An actuator's push rod works a lever through this end piece. Sizes count from the lever pin's centre, along the rod.

- Pin: 25 mm, in two flanged insulating bushes, each 28 outside and 10 long, with a 1.5 mm flange, pressed in from both sides.
- Lever: a fork 28 wide, with 27 free beyond the pin. Its foot is rounded to a 40 mm radius about the pin, and it swings 22 degrees against the rod.
- Rod: 45 in diameter, with an M20 x 1.5 thread 30 deep in its end. Behind the thread it is hollow and holds a ball screw that needs grease from outside; a grease gun gets in from below.
- Load: 9.1 kN push at each weld, 12 kN peak. The rod must also be kept from turning, against 11 N m.

200 a year; greasy, with weld spatter.

The rod's end face must clear the lever's 40 mm foot through the whole swing, so the shoulder that it seats on stands 42 from the pin. The push goes through that shoulder, not the thread.

I turn the piece from 42CrMo4 as a 48 mm ball with a neck and a stud, then mill it flat to 24. With both bush flanges that makes 27 in the 28 mm fork, and the pin through it stops the rod from turning. The stud is tightened on its shoulder and set with locking compound, because the 11 N m of a push could otherwise unscrew the rod from it. The ball leaves 3 mm free at the fork's end. Both mouths of the 28 mm bore have a 0.5 mm chamfer, because a bush is pressed in from each side and a sharp edge would shave it.

Through the 28 mm eye about 430 mm² remain, 28 MPa at 12 kN. The thread relief, 17.6 with a 4 mm hole, would see 52 MPa if the full 12 kN pulled on it.

That hole is the grease way: from an M6 nipple thread under the neck, down the stud and into the hollow rod.

CAD program (FreeCAD, mm):

```python
"""Rod eye, drawn about the pin's centre: Z runs along the rod and Y along the pin.

+X is the underside, where the grease gun gets in; DOWN and FORE only name -Z and -X here.
"""

import FreeCAD as App
import Part
from FreeCAD import Vector
from math import radians, sqrt, tan

DOWN = Vector(0, 0, -1)
FORE = Vector(-1, 0, 0)
LEAD_IN = 0.5


def drill(d, at, way, depth, point):
    """A drilled hole with its conical end, as a solid to cut away."""
    hole = Part.makeCylinder(d / 2, depth, at, way)
    tip = Part.makeCone(d / 2, 0, d / 2 / tan(radians(point / 2)), at + way * depth, way)
    return hole.fuse(tip)


ROD_PIN_X = -42
DRIVE_NIPPLE = dict(d=6, pitch=1)  # thread of the flush grease nipple under the neck
ROD_X = 0
EYE_D, EYE_W, EYE_BORE, EYE_NECK_D, EYE_STUD = 48, 24, 28, 30, 26
EYE_THREAD = dict(d=20, pitch=1.5)
EYE_RELIEF = (17.6, 4)
EYE_L = ROD_X - ROD_PIN_X
EYE_NECK_Z = sqrt(EYE_D ** 2 - EYE_NECK_D ** 2) / 2
EYE_TOP = EYE_L + EYE_STUD
# (radius, z) from the ball up to the end of the stud
EYE_SHANK = [(EYE_NECK_D / 2, EYE_NECK_Z),
             (EYE_NECK_D / 2, EYE_L - 0.5), (EYE_NECK_D / 2 - 0.5, EYE_L),
             (EYE_RELIEF[0] / 2, EYE_L), (EYE_RELIEF[0] / 2, EYE_L + EYE_RELIEF[1]),
             (EYE_THREAD["d"] / 2, EYE_L + EYE_RELIEF[1]),
             (EYE_THREAD["d"] / 2, EYE_TOP - 1.3), (EYE_THREAD["d"] / 2 - 1.3, EYE_TOP)]
EYE_NIPPLE = Vector(EYE_NECK_D / 2, 0, 33)  # grease goes down the stud and the hollow rod to the screw and its nut

# ball and shank, turned in one piece
bottom = Vector(0, 0, -EYE_D / 2)
shank = [Vector(0, r, z) for r, z in EYE_SHANK]
ball = Part.Arc(bottom, Vector(0, EYE_D / 2, 0), shank[0]).toShape()
rest = Part.makePolygon(shank + [Vector(0, 0, EYE_TOP), bottom])
profile = Part.Face(Part.Wire([ball] + rest.Edges))
eye = profile.revolve(Vector(0, 0, 0), Vector(0, 0, 1), 360)

# flats on both sides of the eye
eye = eye.common(Part.makeBox(2 * EYE_D, EYE_W, EYE_TOP + 2 * EYE_D, Vector(-EYE_D, -EYE_W / 2, -EYE_D)))

# half from each side: both bushes get a lead-in
for s in (1, -1):
    at, way = Vector(0, s * EYE_W / 2, 0), Vector(0, -s, 0)
    eye = eye.cut(Part.makeCylinder(EYE_BORE / 2, EYE_W / 2, at, way))
    eye = eye.cut(Part.makeCone(EYE_BORE / 2 + LEAD_IN, EYE_BORE / 2 - LEAD_IN, 2 * LEAD_IN, at, way))

# grease way: nipple thread, cross hole and the hole down the stud
eye = eye.cut(Part.makeCylinder(DRIVE_NIPPLE["d"] / 2, 8 + 1, EYE_NIPPLE - FORE, FORE))
eye = eye.cut(drill(5, EYE_NIPPLE, FORE, EYE_NECK_D / 2, 118))
eye = eye.cut(drill(4, Vector(0, 0, EYE_TOP), DOWN, EYE_TOP - EYE_NIPPLE.z, 118))

result = eye
Part.show(result)
```
